A cutting machine's sheet pallet is held in place by a horizontal 13 mm pin that slides crosswise through this piece, which sits on the front face of the pallet's front tube, 40 mm high. Taking that face and the tube's mid-height as datum, the pin's axis lies 20 mm in front at mid-height, a fixed steel post stands 40 mm in front, and a sensor that must never be struck stands 5 mm in front, to one side. The pallet may sit up to 1.5 mm high or low but must be held within 0.5 mm along its travel, against a chain drive that can pull it away from the post with 5.9 kN; 400 are needed a year.

The pin must hold in one direction and leave the other free, so the eye is not round. It is 13.6 mm along the travel, which gives 0.3 mm on each side of the pin, and 17 mm high, which lets the pallet sit 2 mm up or down.

The piece is a flat tongue of 8 mm S235, laser cut with its eye and welded edge-on to the tube. Its height of 36 mm stays 2 mm inside the tube's height above and below, and the welds run up its two sides.

In front of the eye stand 9.2 mm of steel. Under 5.9 kN the two shear planes carry about 5900 / (2 × 9.2 × 8) = 40 MPa.

The tip ends 36 mm from the tube. If the pallet overruns, the tongue meets the post after 4 mm, 1 mm before the sensor would be hit. Its outer corners are rounded to 10 mm.

The part in CadQuery (millimetres):

```python
"""Lock tongue."""

import cadquery as cq

POST_Y = 410
LOCK_Y = POST_Y + 35
PALLET_L = 3060
PALLET_Y = 1995

eye = LOCK_Y - PALLET_Y + PALLET_L / 2
part = (
    cq.Workplane("YZ", origin=(-4, 0, 0))
    .moveTo((eye - 16) / 2, 0)
    .rect(16 - eye, 36)
    .extrude(8)
    .edges("|X and <Y")
    .fillet(10)
)
slot = (
    cq.Workplane("YZ", origin=(-4, 0, 0))
    .moveTo(eye, 0)
    .rect(13.6, 17)
    .extrude(8)
    .edges("|X")
    .fillet(6.5)
)
part = part.cut(slot)  # holds along the bed only

result = part
```
